The hip width of a walking exoskeleton is set by turning an M8 threaded rod on each side. This part is the hand crank on the rod's outer end. The wearer's arms swing past it, so apart from the grip it should not stand out.

Requirements, with depths measured inward from the housing's outer face:
- The rod is on the axis and ends level with the face.
- The housing has a round recess, 78 mm across and 6 mm deep. A 22 mm hole leads through its floor, 2.5 mm thick, into the hollow housing.
- Behind that hole a 16 mm thrust washer lies with its outer side 16.4 mm deep. The crank runs on it and takes up to 900 N along the rod.
- A loose 9 mm grip turns on an M4 screw, which reaches 5.5 mm past the grip.
- Hand force on the grip: up to 50 N, either way.
- The crank must not unscrew from the rod.
- Indoor use, 120 a year.

Everything but two small holes is round about the rod, so the crank is turned from 6061 bar and painted.

A 76 mm disc fills the recess with 1 mm to spare all round, and its face is flush with the housing. It is 5.5 mm thick: that leaves 0.5 mm over the recess floor and gives the grip's M4 screw its full 5.5 mm of thread. The grip sits at a radius of 28 mm, so 50 N gives 1.4 N m. Its screw has no shoulder: driven home it would clamp the grip, and left slack it could work loose. So it is backed off a quarter turn, which gives the grip 0.2 mm of end play and leaves the screw 5.3 mm of the thread, and medium threadlocker holds it there. This goes into the disc's hole, not on the screw, so that none reaches the grip's bore.

Behind the disc a 20 mm hub goes through the 22 mm hole to the thrust washer. It is wider than the washer, which therefore bears on its whole face. The M8 thread runs through all 16.4 mm of hub and disc and carries the axial load. An M4 set screw through the hub's side locks the rod. It lies inside the housing, so it is tightened before the crank and its rod go in.

CAD program (OpenSCAD, mm):

```openscad
// Width crank. z runs outward along the rod from the wearer's middle; the housing's outer face is at z = 311.

$fn = 192;

WASHER = 1.6;
POD_BLOCK_Z = [227, 293];
CRANK_D = 76;
CRANK_Z = [305.5, 311];
CRANK_R = 28;

CRANK_FOOT = POD_BLOCK_Z[1] + WASHER;
CRANK_PROFILE = [
    [0, CRANK_FOOT],
    [10 - 0.5, CRANK_FOOT],
    [10, CRANK_FOOT + 0.5],
    [10, CRANK_Z[0]],
    [CRANK_D / 2 - 0.3, CRANK_Z[0]],
    [CRANK_D / 2, CRANK_Z[0] + 0.3],
    [CRANK_D / 2, CRANK_Z[1] - 1],
    [CRANK_D / 2 - 1, CRANK_Z[1]],
    [0, CRANK_Z[1]]
];

eps = 0.01;

module width_crank() {
    difference() {
        rotate_extrude() polygon(CRANK_PROFILE);

        translate([0, 0, CRANK_FOOT - eps])
            cylinder(d = 8, h = CRANK_Z[1] - CRANK_FOOT + 2 * eps);

        // M4; threadlocker in here holds the grip's screw a quarter turn short of tight
        translate([CRANK_R, 0, CRANK_Z[0] - eps])
            cylinder(d = 4, h = CRANK_Z[1] - CRANK_Z[0] + 2 * eps);

        translate([-10 - eps, 0, CRANK_FOOT + 4])
            rotate([0, 90, 0])
                cylinder(d = 4, h = 8 + eps);
    }
}

width_crank();
```
